- Lines a screw hole in the mounting foot of a 1.25 kg valve terminal, so that the screw stays tight for years although the foot is plastic.
- Foot: PA6-GF30, 7.5 mm high, with a straight 7.50 mm hole right through. The bush goes in from above and must stay there during transport.
- Below: a flat metal machine plate.
- Above: the head of an M5 screw, which passes through with room for hole errors in the plate.
- Load: the screw is tightened to 2.5 N·m, which clamps with about 2.5/(0.2 × 0.005) = 2,500 N, steadily.
- Surroundings: −5 to 50 °C, water splashes.
- Quantity: 80,000 a year.

Nylon under a tight screw creeps, and the clamping force fades. A metal tube as long as the foot is high, 7.5 mm, carries the force straight from the screw's head to the plate.

The bore is 5.5 mm, which gives an M5 screw 0.5 mm of play. The outside is 7.53 mm, 0.03 mm over the hole, so the bush grips once it has been melted in. A 0.3 mm chamfer on the lower outer edge leads it into the hole.

The chamfered end is the weakest section: a ring from 5.5 to 6.93 mm, or 14 mm². There 2,500 N gives about 180 MPa, below the roughly 275 MPa at which 6061-T6 yields. Aluminium also does not rust when splashed.

It is turned from bar: knurl, drill, chamfer and part off. The knurl, which holds the bush in the plastic, is not drawn.

CAD program (CadQuery, mm):

```python
"""Foot bush."""

import cadquery as cq

FOOT_H = 7.5
BUSH_BORE = 5.5
BUSH_D = 7.53

result = (
    cq.Workplane("XY")
    .circle(BUSH_D / 2)
    .extrude(FOOT_H)
    .faces("<Z")
    .edges()
    .chamfer(0.3)
    .faces(">Z")
    .workplane()
    .hole(BUSH_BORE)
)
```
